- The threaded outlet of a 30 litre spray tank; 2,000 a year.
- Tank: HDPE, 3.5 mm wall, too uneven as made to carry a thread or a seal. Its outlet hole is 25 mm, in a flat wall, with its centre 5 mm below the spout's axis.
- Datum: the sealing face, parallel to that wall and 12 mm from it.
- A flat gasket, 36 mm inside and 45.5 mm outside, presses on this face.
- A hand nut with a 48 x 2 mm right-hand thread draws the joint together and reaches 10.2 mm back from the face.
- Flow: 14 litres a minute of pesticide or liquid fertiliser, at the tank's own head.
- It must never leak or come loose from the tank.

The joint to the tank must not leak, and HDPE can hardly be glued, so I weld a separate ring onto the wall. That fixes the material: the same polyethylene as the tank.

Polyethylene pressure pipe of 50 x 6.9 mm is close to the finished size. It is turned to 48 mm and threaded, and the pipe's own 36.2 mm bore stays as it is. No mould is needed for 2,000 pieces. About 4.8 mm of wall remains under the thread, and the whole ring end is available for the butt weld.

The welded length of 12 mm gives the nut its 10.2 mm of reach, 9.2 mm of it on the thread behind the chamfer, and keeps it 1.8 mm off the tank. A 1 mm chamfer starts the nut and leaves a flat 46 mm across, just wider than the gasket. At 14 litres a minute the liquid moves at only 0.23 m/s in the bore.

The ring is cut 13 mm long, because the weld melts away about 1 mm of it, and is pressed down to 12 mm in the welding jig. Cut at 12 mm, it would leave the face 11 mm from the wall and the nut only 0.8 mm off the tank. After welding, the bead round its outside is pared to less than 1.5 mm high, clear of the nut.

CAD program (FreeCAD, mm):

```python
"""Tank spout."""

import FreeCAD as App
import Part
from FreeCAD import Vector

SPOUT_BORE = 36.2
SPOUT_L = 12  # as welded
WELD_MELT = 1  # cut longer by what the butt weld melts away
UNION_D = 48

length = SPOUT_L + WELD_MELT
base = Vector(0, 0, -length)

spout = Part.makeCylinder(UNION_D / 2, length, base)
top_edges = [e for e in spout.Edges if abs(e.CenterOfMass.z) < 1e-6]
spout = spout.makeChamfer(1, top_edges)
spout = spout.cut(Part.makeCylinder(SPOUT_BORE / 2, length, base))

result = spout
Part.show(result)
```
